Large pulley for the last axis of a welding robot, on the shaft that carries motion across the wrist's bend.

- Driven by a GT belt, 3 mm pitch, 594 mm long and 6 mm wide, from a 20-tooth pulley 225 mm away. That pulley has a flange on the side toward the arm's middle only.
- Shaft: 10 mm, with a 3 mm parallel key, 8 mm long with round ends, standing 1.2 mm proud.
- Peak torque 3 N m both ways, about 1,000 rpm.
- Axial room 10.5 mm between a seal carrier and a cover; radial room 38 mm, where the cover's screw posts begin.
- It must not creep along the shaft.
- The room is closed and dry. 3,000 pieces a year.

I find the tooth count from the belt: with 74 teeth the length comes to 450 + 141 + 3 = 594 mm. The toothed rim is then 69.9 mm across, and a 74 mm flange just fits the 38 mm of radial room.

The pulley is 8.5 mm wide, which leaves 7.3 mm beside its flange for the 6 mm belt. Its single flange goes on the outer side, opposite the small pulley's.

Torque reverses, so a key carries it. On the key's straight 5 mm, 3 N m gives 600 N on 5 × 1.2 mm, or 100 MPa. 6061-T6 bears that, and turned aluminium keeps the inertia down. The keyway is broached.

An M3 set screw presses on the key and stops the pulley creeping. The grooves are narrower than its hole, so I turn the toothing by half a pitch and let the hole cost one tooth. From the rim to 12 mm radius it is 3.4 mm clear, for the hexagon key.

The part in build123d (millimetres):

```python
"""J6 wrist pulley."""

import math
from collections import namedtuple
from itertools import groupby
from build123d import *

Facing = namedtuple("Facing", "name way floor top corners")
Pocket = namedtuple("Pocket", "name way floor top corners")
Bore = namedtuple("Bore", "name way floor top d at lead", defaults=((0, 0), 0))
Slot = namedtuple("Slot", "name way floor top d ends")
Spigot = namedtuple("Spigot", "name way floor top d outer")
Holes = namedtuple("Holes", "name way level points d depth kind", defaults=("through",))  # kind: through, tapped, tapped through, spotface, reamed, bored, blind
Pulley = namedtuple("Pulley", "pitch line deep root tip flank count width bore keyed", defaults=(False,))
Bearing = namedtuple("Bearing", "bore outside width")


def oblong(u0, u1, v0, v1, r=0):
    return [(u0, v0, r), (u1, v0, r), (u1, v1, r), (u0, v1, r)]


LEAD = 0.5
KEY_WAY = 1.4
KEY_WAY_W = 3
PITCH = {3: 0.5, 4: 0.7, 5: 0.8, 6: 1, 8: 1.25, 10: 1.5, 16: 2}
CLEAR = {3: 3.4, 4: 4.5, 5: 5.5, 6: 6.6, 8: 9, 10: 11, 16: 18}
B6900 = Bearing(10, 22, 6)
GT_3 = (3, 0.38, 1.17, 0.88, 0.25, 9)
J6_LARGE = Pulley(*GT_3, 74, 8.5, B6900.bore, True)
WAYS = {"+X": Vector(1, 0, 0), "-X": Vector(-1, 0, 0), "+Y": Vector(0, 1, 0), "-Y": Vector(0, -1, 0), "+Z": Vector(0, 0, 1), "-Z": Vector(0, 0, -1)}
CUT = Mode.SUBTRACT


def point(way, level, at=(0, 0)):
    return Vector(*{"X": (level, at[0], at[1]), "Y": (at[0], level, at[1]), "Z": (at[0], at[1], level)}[way[-1]])


def across(axis, level):
    return Plane({"X": Plane.YZ, "Y": Plane.XZ, "Z": Plane.XY}[axis[-1]].location).offset(-level if axis[-1] == "Y" else level)


def seat(way, level, at=(0, 0), turn=0):
    """The place of a round piece whose +z looks that way."""
    return Plane(point(way, level, at), WAYS["+Y" if way[-1] == "X" else "+X"], WAYS[way]).location * Rot(0, 0, turn)


def circles(corners):
    """The circles that round the corners (u, v, radius) of an anticlockwise polygon; a hollow corner's radius is negative."""
    out = []
    for a, b, c in zip([corners[-1], *corners], corners, [*corners[1:], corners[0]]):
        come, go = (Vector(*b[:2]) - Vector(*a[:2])).normalized(), (Vector(*c[:2]) - Vector(*b[:2])).normalized()
        r = math.copysign(b[2] if len(b) > 2 else 0, come.cross(go).Z)
        middle = Vector(*b[:2]) + Vector(-come.Y - go.Y, come.X + go.X) * (r / (1 + come.dot(go)))
        out.append((middle.X, middle.Y, r))
    return out


def tangents(wheels):
    """The straight runs of a string laid anticlockwise round circles (u, v, radius): start, end and heading of each."""
    runs = []
    for (u, v, r), (p, q, s) in zip(wheels, [*wheels[1:], wheels[0]]):
        t = math.atan2(q - v, p - u) - math.asin((s - r) / math.hypot(p - u, q - v))
        runs.append((Vector(u + r * math.sin(t), v - r * math.cos(t)), Vector(p + s * math.sin(t), q - s * math.cos(t)), Vector(math.cos(t), math.sin(t))))
    return runs


def wrap(wheels):
    """The face inside that string."""
    runs, edges = tangents(wheels), []
    for (a, b, heading), (c, *_) in zip(runs, [*runs[1:], runs[0]]):
        edges += [Edge.make_line(a, b)] + ([Edge.make_tangent_arc(b, heading, c)] if (c - b).length > 1e-6 else [])
    return Face(Wire(edges))


def shape(corners):
    return wrap(circles(corners))


def prism(axis, face, start, end, mode=Mode.ADD):
    extrude(across(axis, start) * face, amount=end - start, dir=WAYS["+" + axis[-1]], mode=mode)


def rods(axis, points, d, start, end, mode=Mode.ADD):
    with BuildSketch() as discs:
        with Locations(*points):
            Circle(d / 2)
    prism(axis, discs.sketch, start, end, mode)


def disc(d, start, end, mode=Mode.ADD):
    rods("Z", [(0, 0)], d, start, end, mode)


def turned(profile, place=Location(), mode=Mode.ADD):
    """Revolves corners (diameter, z, and a radius if rounded) about the z axis of a place."""
    revolve(place * (Plane.XZ * shape([(d / 2, *rest) for d, *rest in profile])), Axis.Z.located(place), mode=mode)


def pitch_of(holes):
    return {"grease": 1, "gland": 1.5}.get(holes.name.split()[0]) or PITCH[holes.d]


def core_of(holes):
    """The drill that goes before the tap or reamer."""
    return holes.d - 0.2 if holes.kind == "reamed" else math.ceil(10 * (holes.d - pitch_of(holes)) - 0.1) / 10


def drill_point(d):
    """Carbide drills have a 140 degree point; those over 25 mm are flat."""
    return d / 2 * math.tan(math.radians(20)) * (d <= 25)


def drilled_depth(holes):
    return holes.depth + {"tapped": 2 * pitch_of(holes) if holes.kind == "tapped" else 0, "reamed": 1}.get(holes.kind, 0)


def swept_by(cut):
    """The solids that one machining feature takes away."""
    with BuildPart() as tool:
        if isinstance(cut, (Facing, Pocket)):
            prism(cut.way, shape(cut.corners), cut.floor, cut.top)
        elif isinstance(cut, Slot):
            prism(cut.way, wrap([(*at, cut.d / 2) for at in cut.ends]), cut.floor, cut.top)
        elif isinstance(cut, Bore):
            deep = abs(cut.top - cut.floor)
            mouth = [(cut.d, deep - cut.lead), (cut.d + 2 * cut.lead, deep)] if cut.lead else [(cut.d, deep)]
            turned([(0, 0), (cut.d, 0), *mouth, (0, deep)], seat(cut.way, cut.floor, cut.at))
        elif isinstance(cut, Spigot):
            high = abs(cut.top - cut.floor)
            turned([(cut.d, 0), (cut.outer, 0), (cut.outer, high), (cut.d - 2 * LEAD, high), (cut.d, high - LEAD)], seat(cut.way, cut.floor))
        elif cut.kind in ("tapped", "reamed"):
            core, deep = core_of(cut), drilled_depth(cut)
            turned([(0, -deep - drill_point(core)), (core, -deep), (core, -cut.depth), (cut.d, -cut.depth), (cut.d, 0), (0, 0)])
        elif cut.kind == "blind":
            turned([(0, -cut.depth - cut.d / 2 / math.tan(math.radians(59))), (cut.d, -cut.depth), (cut.d, 0), (0, 0)])  # a twist drill's point
        else:
            disc(cut.d, -cut.depth, 0)
    return [place * tool.part for place in places(cut)] if isinstance(cut, Holes) else [tool.part]


def machine(*cuts, place=Location()):
    """Takes the machined faces, seats and holes out of the part, one side at a time."""
    for _, side in groupby(cuts, lambda cut: cut.way):
        add([place * tool for cut in side for tool in swept_by(cut)], mode=CUT)


def places(holes, lift=0):
    """The places of the screws in a set of holes, their heads lifted by what they clamp."""
    return [seat(holes.way, holes.level, at) * Pos(0, 0, lift) for at in holes.points]


def involute(teeth, steps=2):
    """Radius and half angle of a 20 degree involute tooth, from root to tip."""
    module, count, _, _, shift, backlash = teeth
    pitch, lean = module * count / 2, math.radians(20)
    base, root, tip = pitch * math.cos(lean), pitch + module * (shift - 1.25), pitch + module * (shift + 1)
    at_base = (math.pi / 2 + 2 * shift * math.tan(lean) - backlash) / count + math.tan(lean) - lean
    radii = [max(base, root) + (tip - max(base, root)) * k / steps for k in range(steps + 1)]
    return [(root, at_base)] * (root < base) + [(r, at_base - math.tan(math.acos(base / r)) + math.acos(base / r)) for r in radii]


def cut_teeth(teeth):
    """Cuts spur teeth into the blank, one tooth on +x."""
    side, edges = involute(teeth), []
    polar = lambda r, t: Vector(r * math.cos(t), r * math.sin(t))
    for k in range(teeth.count):
        t, step = k * math.tau / teeth.count, math.tau / teeth.count
        up, down = [polar(r, t - a) for r, a in side], [polar(r, t + a) for r, a in side]
        edges += [Edge.make_line(*p[:2]) for p in (up, down) if len(p) > 3] + [Edge.make_three_point_arc(*p[-3:]) for p in (up, down)]
        edges += [Edge.make_line(up[-1], polar(side[-1][0] + 0.3, t)), Edge.make_line(polar(side[-1][0] + 0.3, t), down[-1]), Edge.make_line(down[0], polar(side[0][0], t + step - side[0][1]))]
    prism("Z", Face(Wire.make_circle(side[-1][0] + 1), [Wire(edges)]), teeth.start, teeth.end, CUT)


Round = namedtuple("Round", "outside inside cuts teeth", defaults=((), (), None))


def bore(*steps):
    """An inside from steps (diameter, from, to), with a lead-in at both mouths."""
    line = [(d, z) for d, start, end in steps for z in (start, end)]
    (first, start), (last, end) = line[0], line[-1]
    return [(first + 2 * LEAD, start), (first, start + LEAD), *line[1:-1], (last, end - LEAD), (last + 2 * LEAD, end)]


def lathe_piece(form):
    with BuildPart() as piece:
        turned([*form.outside, *(form.inside or [(0, form.outside[0][1]), (0, form.outside[-1][1])])[::-1]])
        machine(*form.cuts)
        if form.teeth:
            cut_teeth(form.teeth)
    return piece.part


def pulley_d(pulley):
    return pulley.pitch * pulley.count / math.pi - 2 * pulley.line


def keyway(d, length):
    prism("Z", shape(oblong(0, d / 2 + KEY_WAY, -KEY_WAY_W / 2, KEY_WAY_W / 2)), 0, length, CUT)


PULLEY_FLANGE_T = 1.2


def pulley_form(pulley):
    """One flange each: the two pulleys of a belt face opposite ways. The set screw bears on the shaft's flat or key."""
    rim, at = pulley_d(pulley) / 2, [(0, pulley.width / 2)]
    thread = min(rim, pulley.bore / 2 + 7)
    holes = [Holes("key way in", "+X", rim, at, CLEAR[3], rim - thread, "spotface")] * (rim > thread) + [Holes("set screw thread", "+X", thread, at, 3, thread - pulley.bore / 2 + 0.5, "tapped through")]
    return Round([(math.ceil(2 * rim + 4), 0), (math.ceil(2 * rim + 4), PULLEY_FLANGE_T), (2 * rim, PULLEY_FLANGE_T), (2 * rim, pulley.width)], bore((pulley.bore, 0, pulley.width)), holes)


def first_groove(pulley):
    """The set screw's hole comes out in a groove that is as wide as it, or else through one tooth."""
    return 180 / pulley.count * (2 * pulley.root < 3)


def groove(pulley):
    """The circles of the groove on +x: a tip, the root and the other tip. Its flanks are their tangents."""
    rim, flank = pulley_d(pulley) / 2, math.radians(pulley.flank)
    root, tip = rim - pulley.deep + pulley.root, rim - pulley.tip
    turn = flank + math.asin((pulley.root + pulley.tip - root * math.sin(flank)) / tip)
    return [(tip * math.cos(turn), -tip * math.sin(turn), pulley.tip), (root, 0, -pulley.root), (tip * math.cos(turn), tip * math.sin(turn), pulley.tip)]


pulley = J6_LARGE

form, turns = pulley_form(pulley), [first_groove(pulley) + 360 * k / pulley.count for k in range(pulley.count)]
flange, teeth = form.outside[0][0], wrap([(*tuple(Vector(u, v).rotate(Axis.Z, turn))[:2], r) for turn in turns for u, v, r in groove(pulley)])
with BuildPart() as wheel:
    add(lathe_piece(form._replace(outside=[(flange, 0), (flange, pulley.width)])))
    prism("Z", Face(Wire.make_circle(flange), [teeth.outer_wire()]), PULLEY_FLANGE_T, pulley.width, CUT)
    if pulley.keyed:
        keyway(pulley.bore, pulley.width)

result = wheel.part
```
